- Takes the push of a linear actuator into a delivery robot's lid.
- Datum: underside of the lid's plate, straight above the actuator's pin with the lid shut; X forward.
- Pin: 6 mm, across the robot, 49 mm below the datum.
- The actuator's eye is 14 mm wide and 14 mm in diameter, and must turn freely.
- Above the 1.2 mm plastic plate runs a 20 mm wide aluminium tube along X, to fasten to.
- A rubber seal crosses under the plate 18 mm behind the pin. In front, 43 mm are free.
- Keep within 14 mm either side of the middle; a spring and a clip share the pin.
- Load: up to 400 N. With the lid open 85° it acts almost square to the line from plate to pin, toward +X.
- 20 a year.

The open lid is the hard case: 400 N at the end of a 49 mm arm tries to tear the foot off.

The seal blocks the rear, so the foot reaches 13 mm back and 41 mm forward, with both rivets in front, at 17 and 35 mm. The whole moment then passes the first rivet hole: 400 N × 46 mm / 119 mm³ = 154 MPa with a foot 6 mm thick and 24 mm wide. 6061-T6 yields near 240 MPa. A 4 mm foot would see over 350 MPa.

I mill it from flat bar. The arm is 12 mm deep, with 5.5 mm radii where it meets the foot. It stays solid up to 10 mm short of the pin, and only there opens into a 14.4 mm slot, which gives the eye 0.2 mm each side and 3 mm to turn in. Two cheeks of 4.8 mm hold the pin in 6.1 mm holes.

CAD program (CadQuery, mm):

```python
"""Lid fork, drawn upside down: the origin is the datum under the lid's plate, X points forward, and Z points down to the pin."""

import cadquery as cq

RIVET_HOLE = 4.1
FORK_W, FORK_BASE, FORK_CHEEK, FORK_SLOT, FORK_ROOT, FORK_THROAT = 24, 6, 12, 14.4, 5.5, 10
LID_FORK_RISE = 49
LID_FORK_FOOT = (-13, 41)
LID_FORK_HOLES = (17, 35)
PIN_HOLE = 6.1


def fork_outline(rise, foot):
    """Seen along the pin: a foot, and a cheek with a round end."""
    (heel, toe), half = foot, FORK_CHEEK / 2
    return (
        cq.Workplane("XZ")
        .moveTo(heel, 0)
        .lineTo(toe, 0)
        .lineTo(toe, FORK_BASE)
        .lineTo(half + FORK_ROOT, FORK_BASE)
        .tangentArcPoint((half, FORK_BASE + FORK_ROOT), relative=False)
        .lineTo(half, rise)
        .threePointArc((0, rise + half), (-half, rise))
        .lineTo(-half, FORK_BASE + FORK_ROOT)
        .tangentArcPoint((-half - FORK_ROOT, FORK_BASE), relative=False)
        .lineTo(heel, FORK_BASE)
        .close()
    )


rise = LID_FORK_RISE
foot = LID_FORK_FOOT
rivets = LID_FORK_HOLES

slot = cq.Workplane("XY", origin=(0, 0, rise - FORK_THROAT)).box(
    2 * FORK_CHEEK, FORK_SLOT, rise + FORK_THROAT, centered=(True, True, False)
)

result = (
    fork_outline(rise, foot)
    .moveTo(0, rise)
    .circle(PIN_HOLE / 2)
    .extrude(FORK_W / 2, both=True)
    .cut(slot)
    .copyWorkplane(cq.Workplane("XY", origin=(0, 0, FORK_BASE)))
    .pushPoints([(x, 0) for x in rivets])
    .hole(RIVET_HOLE)
)
```
